At each end of our busbar trunking an earthed plate stands on either side of the live contacts and plugs into the joint pack. The pack's slot takes a plate 3 mm thick, 294 mm high, reaching 110 mm beyond the housing, with its inner face 42.5 mm from the trunking's centreline.

It's screwed to the housing's flat end: M6 threads lie 26 mm from the centreline, 134.5 mm above and below mid-height, and the housing's height varies a little. The part must also cover the housing's end inward to near the bar stack, whose face is 11.25 mm from the centreline. Leave at least 1.5 mm there for a rubber seal that grips the part's edge. It carries earth fault current and no weight. The pack has to slide over its free end. 4,000 a year.

One angle does both jobs: a leg that enters the slot and a flange that covers the housing's end. It is laser cut from 3 mm sheet and bent once. 5052-H32 takes the bend well; the inside radius is 4 mm, more than the thickness. The part stays bare, so that screws and joint pack make earth contact.

The leg is 110 mm long and 294 mm high. Its free corners are rounded to 8 mm, which helps the pack slide on. The flange is 32.5 mm from the leg's outer face, so its edge stands 13 mm from the centreline and leaves 1.75 mm for rubber beside the stack.

The screws pass through slots 9 mm high and 6.6 mm wide, which take up the housing's variation in height. They lie 19.5 mm from the outer face, well clear of the bend.

The model, in build123d:

```python
"""Joint side plate. Its outer face lies on x = 0, and its flange bears on the housing's end at y = 0."""

from build123d import *

HEIGHT = 294
BLOCK_H = 25  # of the blocks in the housing's end that hold the M6 threads, at half their height
PLATE_T, PLATE_BEND_R, PLATE_CORNER_R = 3, 4, 8
PLATE_GAP = 85  # between the two plates of an end
PLATE_H = HEIGHT  # flush with the housing's top and bottom
PLATE_REACH = 110
PLATE_FLANGE = 32.5  # its edge carries the rubber seal and presses it on the housing
PLATE_SLOT = 9  # takes up the tolerance of the housing's height
SCREW_HOLE = 6.6
PLATE_SCREW_X = 26
PLATE_X = PLATE_GAP / 2 + PLATE_T
PLATE_SCREW_Z = (HEIGHT - BLOCK_H) / 2

with BuildPart() as plate:
    with BuildSketch() as section:
        Rectangle(PLATE_T, PLATE_REACH, align=(Align.MIN, Align.MAX))
        Rectangle(PLATE_FLANGE, PLATE_T, align=(Align.MIN, Align.MAX))
        fillet(section.vertices().sort_by_distance((0, 0))[0], PLATE_BEND_R + PLATE_T)
        fillet(section.vertices().sort_by_distance((PLATE_T, -PLATE_T))[0], PLATE_BEND_R)
    extrude(amount=PLATE_H / 2, both=True)
    fillet(plate.edges().filter_by(Axis.X).group_by(Axis.Y)[0], PLATE_CORNER_R)
    with BuildSketch(Plane.XZ), Locations((PLATE_X - PLATE_SCREW_X, 0)), GridLocations(0, 2 * PLATE_SCREW_Z, 1, 2):
        SlotOverall(PLATE_SLOT, SCREW_HOLE, rotation=90)
    extrude(amount=PLATE_T, mode=Mode.SUBTRACT)

result = plate.part
```
